A drum trolley parks on its two wheels and this piece, which is fixed for good to the front end of an 18 mm square sliding steel bar whose centre is 70 mm above the floor. It must also keep the drum, which stands 83 mm above the floor, from sliding forward, while carrying 300 N down to the concrete and surviving a 500 N knock at floor level. Behind the bar's front end, the frame's guide can come as close as 47 mm, with its underside 59 mm up; 3,000 a year are needed.

One strip can do both jobs: its upper end stops the drum and its lower end stands on the floor. It is S235, 28 mm wide and 8 mm thick, laser-cut with a single press-brake bend.

The knock sets the thickness. Just under the bar, 500 N × 61 mm = 30.5 N m acts on 299 mm³, which is 102 MPa.

The strip is 122 mm high, so 39 mm stands above the drum's base. At the floor it curls back with an inside radius of 10 mm, and a smooth round of 18 mm meets the concrete instead of a cut edge. It touches down 10 mm behind the bar's end, almost under the drum's rim. The toe then runs 32 mm upward at 25°, which gives the brake a leg to bend and stays below the guide. Both ends are rounded at 13.5 mm, so no corner is left for shins or hoses.

The part in FreeCAD (millimetres):

```python
"""Foot. z = 0 is the floor; y runs rearward from the strip's front face, so the bar's front end is at y = FOOT_T."""

import math

import FreeCAD as App
import Part
from FreeCAD import Vector

FOOT_W, FOOT_T, FOOT_R, FOOT_H, FOOT_END_R = 28, 8, 10, 122, 13.5
TOE_L, TOE_RISE = 32, 25  # the straight past the heel, and its slope


def heel(radius, turn):
    """Point on the heel bend, turn degrees on from the upright."""
    angle = math.radians(180 + turn)
    centre = FOOT_R + FOOT_T
    return Vector(
        -FOOT_W / 2,
        centre + radius * math.cos(angle),
        centre + radius * math.sin(angle),
    )


bend = 90 + TOE_RISE
rise = math.radians(TOE_RISE)

front_top = Vector(-FOOT_W / 2, 0, FOOT_H)
back_top = Vector(-FOOT_W / 2, FOOT_T, FOOT_H)
outer = [heel(FOOT_R + FOOT_T, turn) for turn in (0, bend / 2, bend)]
inner = [heel(FOOT_R, turn) for turn in (bend, bend / 2, 0)]
toe_bottom = outer[2] + Vector(0, math.cos(rise), math.sin(rise)) * TOE_L
toe_top = toe_bottom + Vector(0, -math.sin(rise), math.cos(rise)) * FOOT_T

profile = Part.Wire(
    [
        Part.LineSegment(front_top, outer[0]).toShape(),
        Part.Arc(*outer).toShape(),
        Part.LineSegment(outer[2], toe_bottom).toShape(),
        Part.LineSegment(toe_bottom, toe_top).toShape(),
        Part.LineSegment(toe_top, inner[0]).toShape(),
        Part.Arc(*inner).toShape(),
        Part.LineSegment(inner[2], back_top).toShape(),
        Part.LineSegment(back_top, front_top).toShape(),
    ]
)
foot = Part.Face(profile).extrude(Vector(FOOT_W, 0, 0))

result = foot.makeFillet(
    FOOT_END_R,
    [edge for edge in foot.Edges if abs(edge.Length - FOOT_T) < 0.01],
)
Part.show(result)
```
